- Job: four of these hold the upper deck of a delivery robot's chassis above the middle one. The robot's body stands on the upper deck.
- Datum: top face of the middle deck. The upper deck's underside is 100 mm above it.
- Middle deck: 3 thick, hole 6.6. Directly below it, on the same axis, stands a lower pillar of aluminium with an M6 thread 18 deep. The deck must be clamped between the two.
- Upper deck: 5 thick, hole 6.6, held from above by an M6 x 16 screw.
- Load: leaning guests put a moment of 120 N m on the body. The pillars stand 316 apart in its direction, two at each end, so each takes about 190 N of push or pull. A 90 N side push is shared by all four.
- Dry, indoors.
- 600 a year.

Below the deck waits a threaded hole, so the pillar ends in an M6 stud of its own. One piece then clamps the deck and continues the column, with no loose screw to hold inside the chassis. The stud is 12 long: 3 pass the deck and 9 enter the lower pillar. Its 2 mm thread relief lies within the deck's thickness.

The stud carries the pull, 190 N over 16.6 mm² at the relief, or about 11 MPa. The side push counts for more: 22.5 N on each pillar, at a lever of 50 mm as both ends are clamped, makes 1.1 N m, or about 118 MPa if the 4.6 mm relief bore it alone. Together these loads make about 130 MPa, a third of the roughly 400 MPa at which drawn free-cutting steel yields. Strength is no issue, but a thread that gets tightened and undone should be steel. Free-cutting steel turns fast at this number, and zinc keeps it from rusting.

Hexagon bar, 12 across flats, needs no turning along its length and takes a spanner anywhere. It leaves 3 mm of metal around the M6 hole on top. That hole is 18 deep, for the 11 mm of screw that come through the upper deck.

CAD program (build123d, mm):

```python
"""Upper pillar."""

from build123d import *

STUD_L = 12
RELIEF_D, RELIEF_W, STUD_POINT, TAP_DEPTH = 4.6, 2, 0.7, 18
PILLAR_AF = 12
UPPER_PILLAR_L = 100


def turned(profile):
    """A solid of revolution about z from (radius, z) points."""
    with BuildPart() as part:
        with BuildSketch(Plane.XZ):
            with BuildLine():
                Polyline(*profile, close=True)
            make_face()
        revolve(axis=Axis.Z)
    return part.part


UP = (Align.CENTER, Align.CENTER, Align.MIN)
DOWN = (Align.CENTER, Align.CENTER, Align.MAX)


def stud():
    return turned([(0, 0), (RELIEF_D / 2, 0), (RELIEF_D / 2, -RELIEF_W), (3, -RELIEF_W), (3, STUD_POINT - STUD_L), (3 - STUD_POINT, -STUD_L), (0, -STUD_L)])


flats = PILLAR_AF
length = UPPER_PILLAR_L
foot = "stud"
depth = TAP_DEPTH

with BuildPart() as part:
    with BuildSketch():
        RegularPolygon(flats / 2, 6, major_radius=False)
    extrude(amount=length)
    with Locations((0, 0, length)):
        Cylinder(3, depth, align=DOWN, mode=Mode.SUBTRACT)
    if foot == "tapped":
        Cylinder(3, depth, align=UP, mode=Mode.SUBTRACT)
    elif foot == "stud":
        add(stud())

result = part.part
```
